This part turns a pushrod's pull into movement of the port control flap, which is soft foam.

Datum: the inboard end of the hinge line, with x outboard, y aft, z up. The hinge line sweeps aft by 14 degrees and rises 0.6 degrees going outboard. The flap has a flat on top, 3.8 mm above the hinge line and parallel to it, from its inner end to x = 22 and back to the trailing edge, 33.5 mm aft. The hinge's bevel makes the flat start 4.3 mm aft of the hinge line. Its inner end face is at x = 1.2; the bottom of that face climbs from z = -2.5 at the hinge to 0.6 at the trailing edge.

The rod's pivot must sit at (21.0, 10.8, 15.7). Its pin is 2.4 mm thick, lies along x, and has 2.2 mm between shoulder and clip. The rod runs fore and aft, 3 mm outboard of the pivot, and pulls or pushes with up to 21 N. The flap swings 29 degrees each way. Propeller tips pass at x = -12.5. It works outdoors; 10,000 a year.

Foam cannot take 21 N at a point, so the lever stands on a broad plate. The plate is 1.1 mm thick, 22 mm wide and 31 mm long. Its front edge overhangs the hinge's bevel and its inner edge the skirt, so 20.8 x 29 mm of it are bonded to the flat. The rod acts 11.6 mm above the bond and 11 mm ahead of its middle. The worst case is a push with the flap 29 degrees down, where the lever is 11.6 x cos 29° + 11 x sin 29° = 15.5 mm: 21 x 15.5 / (20.8 x 29² / 6) = 0.11 MPa in the foam. The push then also lifts the plate with 21 x sin 29° = 10.2 N. The pivot is 9.4 mm outboard of the bond's middle and the rod 3 mm more, so this acts up to 12.4 mm out: 10.2 / (20.8 x 29) + 10.2 x 12.4 / (29 x 20.8² / 6) = 0.08 MPa more. That makes 0.19 MPa at the front outer corner; moulded bead foam of 30 g/l tears at about 0.3 MPa.

A skirt about 1.1 mm thick drops over the flap's inner end. It locates the part sideways and adds bond area in shear, and stays 12.5 mm from the propeller.

The blade is about 17 mm long where it meets the plate and stands parallel to the rod, so bending there is about 3 MPa. The rod runs 3 mm to one side and can twist the blade by up to 21 x 3 = 63 N mm: about 4 MPa of shear at the foot and 11 MPa just under the hole, where ASA takes about 25 MPa. It thins from 1.7 mm near the foot to 1.5 mm at the eye, which gives draft and leaves the 2.2 mm pin room to rock as the swept hinge turns. The hole is 2.6 mm with 1.4 mm of material around it.

Injection moulded ASA stands the sun and makes plate, skirt and blade in one piece.

The model, in CadQuery:

```python
"""Port horn. About the root of the hinge line: a plate on the elevon, a skirt over its end, and the blade."""

import math
import cadquery as cq

GLUE = 0.03  # bond line
HINGE_ROOT, HINGE_SWEEP, HINGE_RISE = (76, 251.5, 20.4), 14, 0.6
ELEVON_CHORD = 32.5
HORN_SEAT = (3.8, 3.8)  # above the hinge line, at that line and at the trailing edge
HORN_WALL, HORN_BLADE, HORN_TIP_R, HORN_Y, HORN_HEEL, HORN_FRONT = 1.1, 1.5, 2.7, 262.3, 279, 2.4
SERVO_X = 73.3
SERVO_Z = 25.8
SERVO_TOP = 21.3
ARM_R = 10.5
ARM_LEAN = 12
ARM_T = 1.5
ARM_HUB_H = 3
LINK_HOLE_D = 2.6
HINGE = cq.Plane(
    cq.Location(HINGE_ROOT)
    * cq.Location((0, 0, 0), (0, 0, 1), HINGE_SWEEP)
    * cq.Location((0, 0, 0), (0, 1, 0), -HINGE_RISE)
)
ARM_X = SERVO_X + SERVO_TOP + 0.2 + ARM_HUB_H - ARM_T / 2  # middle of arm and horn
ROD_Z = SERVO_Z + ARM_R * math.cos(math.radians(ARM_LEAN))


def elevon_top(v):
    return HORN_SEAT[0] + (HORN_SEAT[1] - HORN_SEAT[0]) * v / ELEVON_CHORD


def horn_slab(z0, z1, v0=-10.0, v1=45.0):
    """A layer that lies parallel to the horn's seat, about the root of the hinge line."""
    return (
        cq.Workplane(cq.Plane(HINGE.xDir * -40, HINGE.yDir, HINGE.xDir))
        .polyline([(v0, elevon_top(v0) + z0), (v1, elevon_top(v1) + z0), (v1, elevon_top(v1) + z1), (v0, elevon_top(v0) + z1)])
        .close()
        .extrude(110)
    )


def horn_eye():
    return cq.Vector(ARM_X, HORN_Y, ROD_Z) - cq.Vector(HINGE_ROOT)


eye = horn_eye()
width = eye.x + HORN_BLADE / 2
front, rear = HORN_FRONT, ELEVON_CHORD / math.cos(math.radians(HINGE_SWEEP))
skew = width * math.tan(math.radians(HINGE_SWEEP))
plate = (
    cq.Workplane("XY")
    .polyline([(0, front), (width + 0.2, front + skew), (width + 0.2, rear + skew), (0, rear)])
    .close()
    .extrude(12)
    .intersect(horn_slab(GLUE, GLUE + HORN_WALL))
)

skirt_side = (
    cq.Workplane("YZ")
    .polyline([(front + 0.55, -1.7), (rear - 0.3, 0.6), (rear - 0.1, 9), (front + 0.35, 9)])
    .close()
    .extrude(3, both=True)
)
skirt = (
    cq.Workplane("XZ")
    .polyline([(0.1, -2), (HORN_WALL, -2), (HORN_WALL + 0.1, 9), (0, 9)])
    .close()
    .extrude(-rear)
    .intersect(skirt_side)
    .cut(horn_slab(GLUE + HORN_WALL / 2, 20))
)

y0, y1 = eye.y - HORN_TIP_R - 0.2, HORN_HEEL - HINGE_ROOT[1]
blade_section = (
    cq.Workplane("XZ")
    .polyline([
        (eye.x - HORN_BLADE / 2 - 0.15, 2), (eye.x + HORN_BLADE / 2 + 0.15, 2),
        (eye.x + HORN_BLADE / 2 - 0.05, 22), (eye.x - HORN_BLADE / 2 + 0.05, 22),
    ])
    .close()
    .extrude(-rear)
)
blade = (
    cq.Workplane("YZ", origin=(eye.x, 0, 0))
    .moveTo(eye.y, eye.z)
    .circle(HORN_TIP_R)
    .extrude(HORN_BLADE, both=True)
    .polyline([(y0, 3), (y1, 3), (eye.y + HORN_TIP_R * 0.7, eye.z + HORN_TIP_R * 0.7), (eye.y - HORN_TIP_R + 0.01, eye.z)])
    .close()
    .extrude(HORN_BLADE, both=True)
    .intersect(blade_section)
    .cut(horn_slab(-20, GLUE + HORN_WALL / 2))
)

link_hole = cq.Workplane("YZ", origin=eye.toTuple()).circle(LINK_HOLE_D / 2).extrude(2, both=True)
horn = plate.union(skirt).union(blade).cut(link_hole)

result = horn
```
